Each side hoop of the robot needs a bottom member. It ties the two legs together, holds the hoop to the base and stops dishes sliding off the deck.

Datum: top face of the base's steel frame, 3 mm thick, in the hoop's middle plane, abreast of the base's middle. The rear leg's front face is 260.1 mm behind. The front leg's rear face meets the frame 252.0 ahead and leans back 15 degrees going up. Both legs are steel tube 20.6 wide.

The deck's surface is 6.0 up, and a rim of at least 30 above it is wanted. Deck panels come to 12.3 from the middle plane on one side, the shell's wall to 11.8 on the other.

M6 screws can come only from below, and only behind a point 12 ahead of the datum. Lifting puts 150 N upwards on the front leg's foot, 270 ahead. Wet cleaning; 400 a year.

The legs are steel tube, so I close the hoop with tube of the same width, 20.6 mm, and weld it in. A height of 41.3 mm with a 1.2 mm wall stands 35 mm above the deck. The rear end is sawn square and the front mitred at 15 degrees to meet the leaning leg.

Two M6 rivet nuts sit flush in the underside, 240 and 5 mm behind the datum. The front one is about as far forward as a screw can reach, so the rest overhangs. Lifting gives 150 N x 275 mm = 41,000 N mm there. With the nut's hole taken out, the section has about 1,150 mm³, which makes 36 MPa.

The legs close both ends of the tube, and air heated by the welding must get out. The two 9 mm holes for the rivet nuts already let it, as the nuts go in after painting. The two 4 mm vents in the top, plugged after painting to keep water out, are therefore needless, and each plug is a place that can leak in wet cleaning. Vents and plugs must be left out before the rail is made.

CAD program (build123d, mm):

```python
"""Rail. Closes the hoop, stands on the upper frame and forms the deck's rim. Origin: on its axis, 20.6 above the frame's top face, abreast of the base's middle."""

import math
from build123d import *

PLATE = 3.04
RIVET_HOLE, RIVET_SINK = {4: 6, 6: 9}, {4: 7, 6: 10}  # rivet nuts lie flush in a countersink, so that what they hold seats on the tube
LENGTH = 600
DECK_Z = 400
DECK_SPACER_H = 3
FRAME_TOP = DECK_Z - PLATE - DECK_SPACER_H
RAIL_SCREW_Y = (-240, -5)
RAIL_PLUG_Y, RAIL_VENT = (-220, 152), 4  # vents in the top, plugged once the rail is coated; the open nut holes make them needless
TUBE_H, TUBE_W, POST_W, TUBE_WALL, TUBE_R = 34.925, 20.637, 41.275, 1.2, 2
RAIL_H = POST_W
HOOP_Y = -295
HOOP_Z = 1138
ELBOW_R = 45
BOW_TOP, BOW_ARCS, BOW_FOOT_L = 112, [(160, 42), (515, 21), (1900, 12)], 12  # straight, then (radius, degrees) along the middle of the tube, and the foot
BOW_LEAN = 90 - sum(angle for _, angle in BOW_ARCS)
DOWN = (Align.CENTER, Align.CENTER, Align.MAX)


def tube(plane, w, h):
    with BuildSketch(plane) as section:
        RectangleRounded(w, h, TUBE_R)
        RectangleRounded(w - 2 * TUBE_WALL, h - 2 * TUBE_WALL, TUBE_R - TUBE_WALL, mode=Mode.SUBTRACT)
    return section.sketch


def holes(plane, d, points, depth=None):
    """Round holes square to the plane: through everything, or to a depth on both sides of it."""
    with Locations(plane), Locations(*points):
        Cylinder(d / 2, 2 * (depth or LENGTH), mode=Mode.SUBTRACT)


def bow_line():
    """The middle line of the bow, the hoop's top and front leg, in (y, z) with z from the floor: its start and the ends of its straights and arcs."""
    points, heading = [Vector(HOOP_Y + ELBOW_R, HOOP_Z - TUBE_H / 2)], Vector(1, 0)
    points.append(points[0] + heading * BOW_TOP)
    for radius, angle in BOW_ARCS:
        points.append(points[-1] + heading.rotate(Axis.Z, -angle / 2) * 2 * radius * math.sin(math.radians(angle / 2)))
        heading = heading.rotate(Axis.Z, -angle)
    return points + [points[-1] + heading * ((FRAME_TOP - points[-1].Y) / heading.Y - BOW_FOOT_L)]


def bow_path():
    points = bow_line()
    with BuildLine() as path:
        Line(points[0], points[1])
        for a, b, (radius, _) in zip(points[1:], points[2:], BOW_ARCS):
            RadiusArc(a, b, radius)
        Line(points[-2], points[-1])
    return Plane.YZ * path.wire()


def bow_y(z):
    """Where the middle of the bow passes a height."""
    return bow_path().intersect(Plane.XY.offset(z)).vertices()[0].Y


BOW_HALF = TUBE_H / 2 / math.cos(math.radians(BOW_LEAN))  # half the leg's width on a level cut


def rivet_nut_holes(plane, d, points):
    """Countersunk holes in the wall of a tube whose outer face is the plane."""
    with Locations(plane), Locations(*points):
        Cylinder(RIVET_HOLE[d] / 2, 5, align=DOWN, mode=Mode.SUBTRACT)
        Cone(RIVET_HOLE[d] / 2, RIVET_SINK[d] / 2, (RIVET_SINK[d] - RIVET_HOLE[d]) / 2, align=DOWN, mode=Mode.SUBTRACT)


RAIL_Y0, RAIL_Y1 = HOOP_Y + TUBE_H, bow_y(FRAME_TOP + RAIL_H / 2) - BOW_HALF

with BuildPart() as rail:
    extrude(tube(Plane.XZ.offset(-RAIL_Y0), TUBE_W, RAIL_H), LENGTH, dir=(0, 1, 0))
    split(bisect_by=Plane((0, RAIL_Y1, 0), z_dir=Vector(0, -1, 0).rotate(Axis.X, BOW_LEAN)))
    rivet_nut_holes(Plane((0, 0, -RAIL_H / 2), (-1, 0, 0), (0, 0, -1)), 6, [(0, y) for y in RAIL_SCREW_Y])
    holes(Plane.XY.offset(RAIL_H / 2), RAIL_VENT, [(0, y) for y in RAIL_PLUG_Y], 5)

result = rail.part
```
